Magnets glued to a servo rotor must not reach the stator if a bond lets go. A retainer is wanted at each end of the rotor.

- Each end has a row of eight magnets, 30 mm long and 7.8 g each, 44.0 mm across their crowns. Their centre of mass runs at a radius of about 20 mm.
- Next to the magnets, at the rotor's end, sits an aluminium ring 44.1 mm across and 4 mm thick, which can carry the retainer.
- The stator's bore is 46 mm, and the retainer must turn freely in it.
- Speed: 3000 rpm.
- It must not short the flux between neighbouring poles.
- Quantity: 40,000 a year, two per motor.

There is 1 mm between magnets and stator, so the retainer has to be a very thin ring that is not magnetic. Precision tube of 304 stainless, cut to length and deburred, needs no forming tool.

It measures 45 mm outside with a 0.4 mm wall. That leaves 0.5 mm to the stator and 0.1 mm over the magnets, which resin fills.

Of its 16 mm length, 4 mm bonds to the aluminium ring and 12 mm covers the magnets. Each magnet pulls outward with 0.0078 × 0.020 × 314² = 15.4 N. That pull acts 15 mm from the magnet's outer end, 3 mm beyond the sleeve. A loose magnet therefore levers against the sleeve's edge, with its outer end pressed on the rotor, and the edge takes 15.4 × 15 / 12 = 19.3 N. Eight of them put 8 × 19.3 / (2π) = 25 N of hoop tension into the sleeve. Even if its last millimetre carried all of that, 25 / (0.4 × 1) = 63 MPa is well below the 200 MPa or so at which 304 yields.

The magnets' inner ends stay uncovered. If a bond lets go and the resin over that magnet crumbles too, its inner end lifts by 0.1 × 30 / 12 = 0.25 mm, which leaves 0.75 mm to the stator. If a magnet breaks at the sleeve's edge, though, its inner piece relies on its bond alone. I accept that, because a conducting sleeve over the full length would heat more in the stator's field.

CAD program (OpenSCAD, mm):

```openscad
// Magnet sleeve.

$fn = 180;

sleeve_d = 45;
sleeve_t = 0.4;
sleeve_l = 16;

eps = 0.01;

module tube(bore, d, z0, z1) {
    translate([0, 0, z0])
        difference() {
            cylinder(d = d, h = z1 - z0);
            translate([0, 0, -eps])
                cylinder(d = bore, h = z1 - z0 + 2 * eps);
        }
}

tube(sleeve_d - 2 * sleeve_t, sleeve_d, 0, sleeve_l);
```
